- Job: drives the toothed track of a pool-cleaning robot from a gearmotor shaft, under water.
- Datum: end face of the gearmotor's fixed nose, 30 mm across; distances run outward along the shaft.
- Shaft: 12 mm, ends at 21 mm, with an M5 thread in its end. A 4 mm cross pin, 28 mm long, sits at 5 mm. It is a slotted spring pin (ISO 8752), and its free ends stand 4.4 to 4.6 mm across.
- Track: T10 belt, 32 mm wide, lying from 2 to 34 mm. Its teeth are 2.5 mm high, 5.3 mm wide at the root and 3.5 at the tip. Its cords run 0.93 mm outside the pulley's tooth tips. The ground wheels guide it sideways.
- Motion: 65 rpm both ways; the track must run at 13 m/min.
- Torque: 3.5 Nm rated, 5 Nm peak.
- Chlorinated or salt water with fine grit.
- 6,000 a year.

13 m/min at 65 rpm is 200 mm a turn, so the pulley has 20 teeth of 10 mm pitch. The cords then run at a 31.8 mm radius, and the tooth tips lie 0.93 mm inside that.

I mould it in acetal, which slides well on the belt and takes up little water. The shaft's cross pin drives it in a slot between two ribs about 3 mm thick. At 5 Nm each pin end pushes with 250 N at 10 mm radius, over 4 x 8 mm, which is 8 MPa. The slot is 4.8 mm wide at the pin, because the pin's free ends stand up to 4.6 mm across. A slot of 4.1 mm, to suit the pin's nominal 4 mm, would be up to 0.5 mm too narrow for them.

An M5 screw through a 3 mm web holds the pulley on the shaft. The body is hollow from both sides of that web, so no wall is thick enough to sink. The one flange is at the outer end, about 3.4 mm above the tooth tips there. With the inner end open, the teeth taper that way and draw straight out of the mould. The inner end stays 1 mm clear of the nose.

The part in CadQuery (millimetres):

```python
"""Drive pulley. The shaft's cross pin drives it between two ribs.

z runs outward along the shaft; the end face of the gearmotor's nose lies at z = 217.
"""

import math
import cadquery as cq

WALL = 3
DRAFT = 0.6
SEAT_LENGTH = 8
TRACK_PITCH = 10
PITCH_LINE = 0.93
TRACK_OUT = 251
TRACK_PLAY = 0.5
GROOVE_H, GROOVE_MOUTH, GROOVE_FLOOR = 2.8, 6, 3.9  # for T10 teeth
PULLEY_TEETH = 20
PULLEY_IN = 218
PULLEY_R = PULLEY_TEETH * TRACK_PITCH / math.tau - PITCH_LINE
DRIVE_SHAFT_D = 12
DRIVE_SHAFT_END = 238
DRIVE_PIN = (4, 28)


def tan(angle):
    return math.tan(math.radians(angle))


def polar(r, angle):
    return r * math.cos(math.radians(angle)), r * math.sin(math.radians(angle))


def rect(x0, x1, y0, y1):
    return [(x0, y0), (x1, y0), (x1, y1), (x0, y1)]


def outline(points, grow=0):
    """The corners of a counterclockwise polygon, grown outward by grow."""
    spots, corners = [cq.Vector(x, y, 0) for x, y in points], []
    for k, p in enumerate(spots):
        a, b = (p - spots[k - 1]).normalized(), (spots[(k + 1) % len(spots)] - p).normalized()
        middle = (a + b).normalized()
        p = p + middle.cross(cq.Vector(0, 0, 1)) * (grow / a.dot(middle))
        corners.append((p.x, p.y))
    return corners


def drafted(points, z0, z1, draft=DRAFT, grow=0):
    """An outline drawn from z0 to z1; it narrows by draft on the way."""
    return (
        cq.Workplane("XY", origin=(0, 0, z0))
        .polyline(outline(points, grow)).close()
        .workplane(offset=z1 - z0)
        .polyline(outline(points, grow - abs(z1 - z0) * tan(draft))).close()
        .loft(ruled=True)
    )


def turned(points):
    """A profile (r, z) turned about the z axis."""
    return cq.Workplane("XZ").polyline(points).close().revolve(360, (0, 0, 0), (0, 1, 0))


def peg(d, z0, z1, draft=DRAFT):
    """A round boss or core pin, d across at its root z0."""
    return turned([(0, z0), (d / 2, z0), (d / 2 - abs(z1 - z0) * tan(draft), z1), (0, z1)])


def sprocket(r, teeth):
    """The outline of a pulley that the track's teeth fit, with a groove on +x."""
    floor, mouth = (math.degrees(width / 2 / radius) for width, radius in ((GROOVE_FLOOR, r - GROOVE_H), (GROOVE_MOUTH, r)))
    return [polar(radius, k * 360 / teeth + a) for k in range(teeth) for radius, a in ((r, -mouth), (r - GROOVE_H, -floor), (r - GROOVE_H, floor), (r, mouth))]


flange, inside, slot = TRACK_OUT + TRACK_PLAY, 2 * (PULLEY_R - GROOVE_H - 2.7), DRIVE_PIN[0] / 2 + 0.45  # the spring pin's free ends are up to 0.6 thicker than its hole

pulley = (
    drafted(sprocket(PULLEY_R, PULLEY_TEETH), flange, PULLEY_IN, DRAFT, 0.15)
    .union(cq.Workplane("XY", origin=(0, 0, flange)).circle(PULLEY_R + 3.5).extrude(2.5))
    .cut(peg(inside, flange + 2.5, DRIVE_SHAFT_END + WALL))
    .cut(peg(inside - 0.4, PULLEY_IN, DRIVE_SHAFT_END))
)

# the hub and its ribs
pulley = pulley.union(peg(DRIVE_SHAFT_D + 6.4, DRIVE_SHAFT_END, PULLEY_IN)).union(
    drafted(rect(-inside / 2, inside / 2, -slot - WALL, slot + WALL), DRIVE_SHAFT_END, PULLEY_IN)
)
rib = drafted(rect(DRIVE_SHAFT_D / 2 + 1, inside / 2 + 0.5, -1.2, 1.2), DRIVE_SHAFT_END, PULLEY_IN + 1)
for angle in (90, 270):
    pulley = pulley.union(rib.rotate((0, 0, 0), (0, 0, 1), angle))

# the shaft's seat, straight at its floor, with draft from there to its mouth, and the screw's hole
seat_r, step = DRIVE_SHAFT_D / 2 + 0.05, DRIVE_SHAFT_END - SEAT_LENGTH
pulley = pulley.cut(
    turned([
        (0, PULLEY_IN),
        (seat_r + (step - PULLEY_IN) * tan(DRAFT), PULLEY_IN),
        (seat_r, step),
        (seat_r, DRIVE_SHAFT_END),
        (5.3 / 2, DRIVE_SHAFT_END),
        (5.3 / 2, TRACK_OUT),
        (0, TRACK_OUT),
    ])
)

# the cross pin's slot
pulley = pulley.cut(drafted(rect(1 - inside / 2, inside / 2 - 1, -slot, slot), PULLEY_IN, DRIVE_SHAFT_END))

result = pulley
```
